A hollow sheet-steel wing stands out from the side of our tube cutter and carries the operator's console. Three ribs tie it to the frame, 232, 1,021 and 1,640 mm above the floor: 600 a year, preferably all alike.

In plan, x runs along the machine from the chuck's face, and distances outward start at the frame's outer face.

- The wing's root is 85 mm out and spans x = -240 to 0. Its tip is 480 mm out and spans x = -140 to -100. Its walls are 2 mm sheet.
- From the root corner at x = -240 the housing's front wall runs on toward negative x, also 85 mm out.
- The lowest rib meets a bed leg that covers x = -280 to -20. The upper two meet a column that covers x = -320 to -180.
- The console weighs about 20 kg by estimate, centred some 0.75 m out. Its arm's backing plate stands on the middle rib.
- The console's cables need a tie point.

Leg and column share only the strip from x = -280 to -180. The rib's fixing flange, 72 mm wide, lies inside it, so one part fits all three heights.

The rib is a flat wedge of 5 mm plate that fills the wing's plan with less than 0.1 mm to spare at the walls. It sets their angle while they are welded, and ends 15 mm short of the tip. At the root a lug passes 4 mm behind the housing's front wall and turns up 42 mm against the frame, with two M6 screws.

Bent on its own, a lug this thin would be weak. But the walls join the ribs into a tall box, and the console's moment of 200 x 0.75 = 150 N m becomes a push and a pull. Over the 1,408 mm between the outer ribs that is about 107 N.

One M6 thread takes the cable tie. S235 is laser-cut, tapped and bent; it welds readily to the walls and is powder coated with them.

The model, in CadQuery:

```python
"""Wing rib. x is the brief's; y = 0 is the machine's middle, so the frame's outer face lies at y = -515 and outward is -y; z = 0 is the rib's underside."""

import cadquery as cq


def both(half, middle=0):
    return (middle - half, middle + half)


SHEET = 2
CLEARANCE = {6: 6.6}
BED_Y = 445
LEG = (140, 140, 6)
LEG_OUT = BED_Y + LEG[1] / 2
TIE_X = (-268, -196)
TIE_T = 5
TIE_HOLES = both(18, sum(TIE_X) / 2)
HOUSING_Y = -600
WING_TIP, WING_ROOT, WING_NOSE = -995, -240, (-140, -100)
WING_LEAN = WING_NOSE[1] / (WING_TIP - HOUSING_Y)  # x for each mm of y along the wall that starts at x = 0
RIB_MOUNT = (WING_ROOT / 2, HOUSING_Y - 30)

nose, inset = WING_TIP + 15, SHEET + 0.1
run = WING_LEAN * (HOUSING_Y - nose)

plate = (
    cq.Workplane("XY")
    .polyline([
        (WING_ROOT + inset, HOUSING_Y),
        (WING_ROOT + run + inset + 0.5, nose),
        (-run - inset, nose),
        (-inset - 1, HOUSING_Y - 4),
        (-inset - 1, HOUSING_Y + 40),
        (TIE_X[0], HOUSING_Y + 40),
        (TIE_X[0], HOUSING_Y + 6),
        (WING_ROOT + inset, HOUSING_Y + 6),
    ])
    .close()
    .extrude(TIE_T)
)

# The bent tab, with an inside radius of one thickness
tab = (
    cq.Workplane("YZ", origin=(TIE_X[0], 0, 0))
    .moveTo(HOUSING_Y + 30, 0)
    .lineTo(-LEG_OUT - 2 * TIE_T, 0)
    .tangentArcPoint((-LEG_OUT, 2 * TIE_T), relative=False)
    .lineTo(-LEG_OUT, 42)
    .lineTo(-LEG_OUT - TIE_T, 42)
    .lineTo(-LEG_OUT - TIE_T, 2 * TIE_T)
    .tangentArcPoint((-LEG_OUT - 2 * TIE_T, TIE_T), relative=False)
    .lineTo(HOUSING_Y + 30, TIE_T)
    .close()
    .extrude(TIE_X[1] - TIE_X[0])
)

# Clearance holes
screw_holes = (
    cq.Workplane("XZ", origin=(0, -LEG_OUT, 0))
    .pushPoints([(x, 28) for x in TIE_HOLES])
    .circle(CLEARANCE[6] / 2)
    .extrude(TIE_T)
)

# M6, for the stud of a tie mount
mount_hole = cq.Workplane("XY").pushPoints([RIB_MOUNT]).circle(6 / 2).extrude(TIE_T)

result = plate.union(tab).cut(screw_holes).cut(mount_hole)
```
